A robot arm's turret turns on a cast aluminium base and needs a last mechanical stop just past 170° each way. This part is the fixed half of that stop.

- It stands upright in a reamed 16 mm hole, 24 mm deep, 95 mm from the turning axis. A 9 mm hole below lets it be driven out.
- A bought polyurethane sleeve, 16 mm outside, 12 mm bore and 31 mm high, fits tightly over its neck, with its foot level with the base's face.
- A tab on the turret strikes the sleeve from either side, centred 21.5 mm above the base's face.
- The drive can push with 180 N m, and the stop must take that undamaged.
- In a crash at 250°/s, with 7 kg at 711 mm radius, this part should give way before the casting, and be cheap to renew.
- Indoors, dusty. 150 a year.

The drive's push is 180 / 0.095 = 1.9 kN. At 21.5 mm height that bends the root with 41 N m. A 12 mm neck, which the sleeve's bore asks for anyway, then sees 41,000 / 170 = 240 MPa. Normalised C45 bar of this size yields at about 300 MPa, so the pin stays straight.

In a crash the 7 kg alone carries ½ × 7 × (0.711 × 4.36)² = 34 J. With the arm's own links the inertia is at least 9 kg m², so the stop meets ½ × 9 × 4.36² = 86 J or more. The neck goes fully plastic at roughly 90 N m and so bends by some 55° to absorb it, less as the steel hardens. That needs ductile steel, so I leave the bar soft; a hardened pin could snap. Even the soft one may crack: spread over all 21.5 mm below the tab, 55° (0.96 rad) still stretches the neck's outside by 6 × 0.96 / 21.5 = 27%, and normalised C45 breaks at some 16% in a tensile test. At 55° the middle of the pin's end is also only 32 × cos 55° = 18 mm above the base. So a crash trial with full load and reach must show that the neck does not break and that the tab does not ride over it.

The shank is 16.04 mm for a press fit over most of the 24 mm depth, with a tapered lead at its foot. A 2 mm long cone joins shank to neck just below the base's face, so there is no square step where it bends. The neck stands 32 mm high, 1 mm above the sleeve, and its end is chamfered. The pin is turned from bar and blackened.

CAD program (build123d, mm):

```python
"""J1 stop pin."""

from build123d import *

def half_section(points):
    """A turned outline from (diameter, height) points."""
    with BuildSketch(Plane.XZ) as sketch:
        with BuildLine():
            Polyline([(d / 2, z) for d, z in points], close=True)
        make_face()
    return sketch.sketch


def spun(points, mode=Mode.ADD):
    revolve(half_section(points), Axis.Z, mode=mode)


J1_BUFFER = (16, 32)
STOP_NECK = 12
STOP_SHANK = (16, 24)
STOP_PIN = [(STOP_SHANK[0] - 1, -STOP_SHANK[1]), (STOP_SHANK[0] + 0.04, 1.5 - STOP_SHANK[1]), (STOP_SHANK[0] + 0.04, -2), (STOP_NECK, 0),
            (STOP_NECK, J1_BUFFER[1] - 1), (STOP_NECK - 2, J1_BUFFER[1])]

with BuildPart() as pin:
    spun([(0, -STOP_SHANK[1]), *STOP_PIN, (0, J1_BUFFER[1])])

result = pin.part
```
